The liquid tank of a spraying drone rests on two level rails, which run fore and aft between the landing legs. Design the rail; the same part must fit left and right. Positions are from its middle.
- Clamps with an 18.3 mm bore, 26 mm long, hold it 233.9 mm to either side, each with an upright M4 bolt.
- A ledge on the tank, about 208 mm long, lies on its middle. Level M4 bolts fix the tank at +/-100 mm.
- Upright M4 bolts fix a pump plate at 188 and 210 mm, at the front end only.
- Tank and liquid weigh 32 kg, shared by two rails. Hard landings reach 3 g.
- The tank and plate bolts are pulled tight and mustn't dent the rail.
- Wet, with spray chemicals; 400 a year.

The clamps take an 18 mm bar, and a tube is the light way to fill them. At 3 g each rail carries 471 N over its middle 208 mm, which gives 43 N m at the centre. An 18 x 1.5 mm tube has 296 mm3, so it sees 145 MPa. 6061-T6 yields at about 240 MPa.

I saw it to 496 mm, which passes the clamps by about 1 mm at each end, and drill it in a jig. The level holes for the tank's bolts lie on the neutral axis. The upright ones for the pump plate cut top and bottom, but they are close to the clamps, where the stress stays below 70 MPa.

Those holes are 6.1 mm wide, so that a 6 mm steel sleeve round each bolt can take its clamp. The plate's holes are drilled at both ends, and so one part fits either side.

CAD program (CadQuery, mm):

```python
"""Tank rail."""

from math import cos, radians, tan
import cadquery as cq

ARM_Z = 595
PLATE_T = 3
BAY_H = 78
FLOOR_Z = ARM_Z - BAY_H / 2
BELLY_Z = FLOOR_Z - PLATE_T
M4_CLOSE = 4.3
LEG_D = 22
LEG_Y = 120
SPLAY = 16
RAKE = 24
SKID_H = (BELLY_Z - LEG_D / 2) / cos(radians(SPLAY))
SKID_Y = LEG_Y + SKID_H * tan(radians(RAKE))
TEE_AT = 308
RAIL_D, RAIL_WALL, RAIL_L = 18, 1.5, 496
TEE_Y = SKID_Y - TEE_AT * tan(radians(RAKE))
TANK_BOLT_Y, BRIDGE_BOLT_YS = 100, (188, 210)
SLEEVE_HOLE = 6.1

rail = (
    cq.Workplane("XZ")
    .circle(RAIL_D / 2)
    .circle(RAIL_D / 2 - RAIL_WALL)
    .extrude(RAIL_L / 2, both=True)
)

tank_holes = (
    cq.Workplane("YZ")
    .pushPoints([(end * TANK_BOLT_Y, 0) for end in (-1, 1)])
    .circle(SLEEVE_HOLE / 2)
    .extrude(RAIL_D, both=True)
)
bridge_holes = (
    cq.Workplane("XY")
    .pushPoints([(0, end * y) for end in (-1, 1) for y in BRIDGE_BOLT_YS])
    .circle(SLEEVE_HOLE / 2)
    .extrude(RAIL_D, both=True)
)
tee_holes = (
    cq.Workplane("XY")
    .pushPoints([(0, -TEE_Y), (0, TEE_Y)])
    .circle(M4_CLOSE / 2)
    .extrude(RAIL_D, both=True)
)

result = rail.cut(tank_holes).cut(bridge_holes).cut(tee_holes)
```
